This piece holds a small underwater thruster on a flat hull pad, with the shaft parallel to the pad and 16.7 mm above it. Measured from the motor's flat rear face, M3 screws come up through the pad 7.7 mm behind it, 9 mm to each side of the centre line, and on the centre line 12.5 and 28.8 mm behind; the pad is 28 mm wide and reaches 42.7 mm behind the face. The motor has four M3 threads on an 18 mm circle, at 45 degrees to the pad, and a 10.5 mm collar that turns on the axis and stands 4.3 mm out of the face. Thrust is 23.5 N either way along the shaft, with 0.27 N m about it, in fresh and salt water; 1,500 are needed a year.

The load is light, so the shape follows the two screw patterns. A sawn length of 6061-T6 angle gives both faces at once; each leg is then milled and drilled, and the piece anodised against salt water.

The foot is 37 × 25 mm and 2.5 mm thick, with its four holes tapped M3, so no nuts are needed above the pad. Its worst section runs through the paired holes: 23.5 N × 15.45 mm on 19 × 2.5 mm gives 18 MPa.

The upright is also 2.5 mm thick and rounded to 12.5 mm about the shaft. Its 11.5 mm hole clears the turning collar by 0.5 mm all round. Four 3.2 mm holes take the motor's screws, and four more lie between them on a 17 mm circle. Outer edges and hole mouths on the flat faces are broken by 0.2 mm.

CAD program (build123d, mm):

```python
"""Bracket."""

from build123d import *

AXIS_HEIGHT = 16.7  # over the underside of the bracket's foot
EDGE = 0.2
M3 = 3
M3_CLEAR = 3.2
BRACKET_L, BRACKET_W, BRACKET_T, BRACKET_CORNER = 37, 25, 2.5, 2
COLLAR_HOLE_D, MOUNT_PCD, SPARE_PCD = 11.5, 18, 17
FOOT_HOLES = [(-7.7, -9), (-7.7, 9), (-12.5, 0), (-28.8, 0)]  # M3, for the hull

upright = Plane.YZ.shift_origin((0, 0, AXIS_HEIGHT))
with BuildPart() as bracket:
    with BuildSketch() as foot:
        Rectangle(BRACKET_L, BRACKET_W, align=(Align.MAX, Align.CENTER))
        fillet(foot.vertices().group_by(Axis.X)[0], BRACKET_CORNER)
        with Locations(*FOOT_HOLES):
            Circle(M3 / 2, mode=Mode.SUBTRACT)
    extrude(amount=BRACKET_T)
    with BuildSketch(upright):
        Circle(BRACKET_W / 2)
        Rectangle(BRACKET_W, AXIS_HEIGHT, align=(Align.CENTER, Align.MAX))
        Circle(COLLAR_HOLE_D / 2, mode=Mode.SUBTRACT)
        with PolarLocations(MOUNT_PCD / 2, 4, 45):
            Circle(M3_CLEAR / 2, mode=Mode.SUBTRACT)
        with PolarLocations(SPARE_PCD / 2, 4):
            Circle(M3_CLEAR / 2, mode=Mode.SUBTRACT)
    extrude(amount=-BRACKET_T)
    faces = [*bracket.faces().filter_by(Plane.XY), *bracket.faces().filter_by(Plane.YZ).sort_by(Axis.X)[1:]]
    chamfer([edge for face in faces for edge in face.edges() if not edge.is_interior], EDGE)  # broken edges and mouths

result = bracket.part
```
